- Back of a light half-finger glove for a sound right hand, which carries a bend sensor.
- Datum: middle of the cuff's edge; "ahead" is toward the fingers.
- Glove outside: 70 × 36 mm at the cuff, 90 × 24 mm at 130 mm ahead, edges rounded at 11 mm. The palm joins at mid-height.
- Finger gussets: 8 mm wide and 22 mm deep, with mouths 129, 130 and 124 mm ahead, at 20 mm to the thumb's side, then 2 and 24 mm to the other.
- Thumb stall: 24 mm across, from 32 mm ahead and 23 mm thumbward, turned out 36°.
- The shut cuff is too small for the hand to pass; the way in is to be through this part.
- A closing flap is anchored 21 mm thumbward, over the first 52 mm. Its hook patch, 30 × 20 mm, lands centred 26 mm ahead and 14 mm to the other side.
- 30,000 a year.

The back has to stretch with the knuckles and hold hooks, so it is a 1.5 mm stretch laminate faced with loop pile. The glove's shape can be rolled from flat cloth, so a steel-rule die cuts the whole outline, with the gusset slots and the thumb's notch, in one stroke.

The way in is a 4 mm slit from the cuff, 6 mm to the thumb's side of the middle. There it lies 13 mm clear of the flap's anchor line and 8 mm clear of the hook patch, which leaves room to bind its edges.

The slit runs 41 mm and ends in an oval, 32 mm long and 38 mm wide. A plain slit would start to tear at its end each time the hand is pushed in; the oval spreads that pull round a wide curve and lets the cuff gape further. It also leaves the back of the hand uncovered there.

The part in build123d (millimetres):

```python
"""Mirror back."""

import math
from build123d import *

MIRROR_L, MIRROR_WRIST, MIRROR_KNUCKLES, MIRROR_R = 130, (70, 36), (90, 24), 11  # outside, wide and high; 184 round inside the shut cuff
MIRROR_CLOTH = 1.5
BINDING_W = 6
FORKS = [(-129, -20), (-130, 2), (-124, 24)]  # mouths of the gussets between the finger stalls
STALL_SIDES = (-125, -114)
FORK_L = 22
GUSSET_W = 8
THUMB_AT, THUMB_ANGLE, THUMB_D, THUMB_L = (-32, -23), 36, 24, 64
OVAL_AT, OVAL_L, OVAL_W, SLIT_Y, SLIT_W = (-57, -3), 32, 38, -6, 4
MIRROR_SPLAY, MIRROR_SLOPE = (math.degrees(math.atan(abs(front - rear) / 2 / MIRROR_L)) for rear, front in zip(MIRROR_WRIST, MIRROR_KNUCKLES))


def tan(angle):
    return math.tan(math.radians(angle))


def turned(profile, axis=Axis.X):
    """A body of revolution from (place along the axis, diameter) pairs."""
    with BuildPart(mode=Mode.PRIVATE) as body:
        with BuildSketch(Plane.XZ):
            points = [(profile[0][0], 0), *((at, d / 2) for at, d in profile), (profile[-1][0], 0)]
            with BuildLine():
                Polyline(*(points if axis == Axis.X else [p[::-1] for p in points]), close=True)
            make_face()
        revolve(axis=axis)
    return body.part


def mirror_form(layer=0):
    """The shape of the mirror glove, with layer added all round. It runs on past both ends."""
    with BuildPart(mode=Mode.PRIVATE) as form:
        for plane, size, angle, mode in ((Plane.XY, MIRROR_WRIST[0], -MIRROR_SPLAY, Mode.ADD), (Plane.XZ, MIRROR_WRIST[1], MIRROR_SLOPE, Mode.INTERSECT)):
            edge = [(x, size / 2 + x * tan(angle) + layer * math.hypot(1, tan(angle))) for x in (BINDING_W, -MIRROR_L - BINDING_W)]
            with BuildSketch(plane):
                Polygon(*edge, *[(x, -half) for x, half in edge[::-1]], align=None)
            extrude(amount=MIRROR_L, both=True, mode=mode)
        fillet(form.edges().sort_by(SortBy.LENGTH)[-4:], MIRROR_R + layer)
    return form.part


def skin_faces(form, shape):
    return [face for face in shape.faces() if form.shell().distance_to(face.center()) < 0.001]


def cloth_on(form, outline, thick):
    """Cloth with square-cut edges, whose outside is the skin of form within the body outline."""
    with BuildPart() as cloth:
        thicken(skin_faces(form, form & outline), amount=-thick)
    return cloth.part


def raised(plan, side=1):
    """All that lies above (1) or below (-1) a plan."""
    with BuildPart() as room:
        extrude(plan, amount=MIRROR_WRIST[1], dir=(0, 0, side))
    return room.part


def thumb_stall():
    return Pos(*THUMB_AT) * Rot(0, 0, 180 + THUMB_ANGLE)


def thumb_form(layer=0):
    return turned([(x, THUMB_D + 2 * layer) for x in (0, THUMB_L + 1)]).moved(thumb_stall())


def keyhole_plan(grow=0):
    """The oval, and the slit from it through the cuff."""
    with BuildSketch() as plan:
        with Locations(OVAL_AT):
            Ellipse(OVAL_L / 2 + grow, OVAL_W / 2 + grow)
        with Locations((OVAL_AT[0], SLIT_Y)):
            Rectangle(BINDING_W - OVAL_AT[0], SLIT_W + 2 * grow, align=(Align.MIN, Align.CENTER))
    return plan.sketch


def mirror_plan(side):
    wide = MIRROR_KNUCKLES[0] / 2 + 1
    with BuildSketch() as plan:
        Polygon((0, wide), (STALL_SIDES[1], wide), *FORKS[::-1], (STALL_SIDES[0], -wide), (0, -wide), align=None)
        with Locations(*FORKS):
            SlotOverall(2 * FORK_L, GUSSET_W, mode=Mode.SUBTRACT)
        if side > 0:
            add(keyhole_plan(), mode=Mode.SUBTRACT)
    return plan.sketch


side = 1

result = cloth_on(mirror_form(), raised(mirror_plan(side), side) - thumb_form(-MIRROR_CLOTH), MIRROR_CLOTH)
```
